- A greased rack and its pinion run along the front of a square beam, above coated glass. This part catches what drips.
- Datum: the beam's underside and its centre line; "in front" is towards the rack.
- Beam: 120 mm square, underside flat for 45 mm each side of the centre line. M5 threads stand 10 mm in front of it, four to a piece, 500 mm apart.
- Grease comes from rack and pinion teeth, 63 to 89 mm in front; about 60 ml a year over the whole beam.
- Support arms end 2 mm behind the centre line.
- A carriage passes 108 mm in front, its lower edge level with the underside.
- A hood passes 29 mm below the underside.
- Each piece serves 1,611 mm of beam. 80 a year.

The room is a slot: arms behind, a carriage in front and a hood below. A thin folded channel fits it, so this is 1 mm DC01, laser-cut, bent three times and powder-coated.

- A flange lies flat under the beam, from the centre line to 26 mm in front. It clears the arms by 2 mm and takes four M5 screws, in 6.6 mm holes.
- There the sheet steps down 12 mm and runs forward as a floor, to 100 mm. That is 11 mm beyond the pinion's teeth.
- The front edge turns up and leaves a channel 74 mm wide and 9 mm deep. A year's 60 ml is a thin film in it, so the ends stay open.

The outside of the lip stands at 101 mm, 7 mm behind the carriage. The lowest face is 13 mm under the beam, 16 mm above the hood. At 1,610 mm long, neighbouring pieces leave a 1 mm seam.

The model, in FreeCAD:

```python
"""Drip gutter. The origin is on the beam's axis, 60 above its underside; x runs along the beam, y up and z to the front."""

import math

import FreeCAD as App
import Part
from FreeCAD import Vector

UP = Vector(0, 1, 0)
CLEARANCE = {3: 3.4, 4: 4.5, 5: 5.5, 6: 6.6, 8: 9, 10: 11, 12: 13.5}  # ISO 273


def row(count, pitch, middle=0):
    return [middle + (k - (count - 1) / 2) * pitch for k in range(count)]


BEAM_W = 120
GUTTER_L, GUTTER_T, GUTTER_DROP, GUTTER_ZS, GUTTER_SCREW_Z = 1610, 1, 12, (0, 26, 100), 10  # it keeps the top rack's grease off the glass
GUTTER_BEND = 3
GUTTER_HOLES = [Vector(x, -BEAM_W / 2 - GUTTER_T, GUTTER_SCREW_Z) for x in row(4, 500)]


def polygon(corners):
    """Corners are (point, radius); a radius of 0 leaves the corner sharp."""
    bends = []
    for k, (point, radius) in enumerate(corners):
        if not radius:
            bends.append((point, point, point))
            continue
        u = (corners[k - 1][0] - point).normalize()
        v = (corners[(k + 1) % len(corners)][0] - point).normalize()
        half = u.getAngle(v) / 2
        start = point + u * (radius / math.tan(half))
        middle = point + (u + v).normalize() * (radius / math.sin(half) - radius)
        end = point + v * (radius / math.tan(half))
        bends.append((start, middle, end))
    edges = []
    for (point, radius), (start, middle, end), following in zip(corners, bends, bends[1:] + bends[:1]):
        if radius:
            edges.append(Part.Arc(start, middle, end).toShape())
        edges.append(Part.LineSegment(end, following[0]).toShape())
    return Part.Face(Part.Wire(edges))


def folded(points, t, radius):
    """The section, seen against x, of a bent sheet that lies to the left of the line; radius is that inside the bends."""
    normals = [Vector(1, 0, 0).cross((b - a).normalize()) for a, b in zip(points, points[1:])]
    near, far = [(points[0], 0)], [(points[0] + normals[0] * t, 0)]
    for point, a, b in zip(points[1:], normals, normals[1:]):
        left, mitre = a.cross(b).x > 0, point + (a + b) * (t / (1 + a.dot(b)))
        near.append((point, radius + t * left))
        far.append((mitre, radius + t * (not left)))
    near.append((points[-1], 0))
    far.append((points[-1] + normals[-1] * t, 0))
    return polygon(near + far[::-1])


top, (back, step, front) = -BEAM_W / 2, GUTTER_ZS
line = [(top, back), (top, step), (top - GUTTER_DROP, step), (top - GUTTER_DROP, front), (top - 3, front)]
section = folded([Vector(-GUTTER_L / 2, y, z) for y, z in line], GUTTER_T, GUTTER_BEND)
gutter = section.extrude(Vector(GUTTER_L, 0, 0))
for point in GUTTER_HOLES:
    gutter = gutter.cut(Part.makeCylinder(CLEARANCE[6] / 2, GUTTER_T, point, UP))

result = gutter
Part.show(result)
```
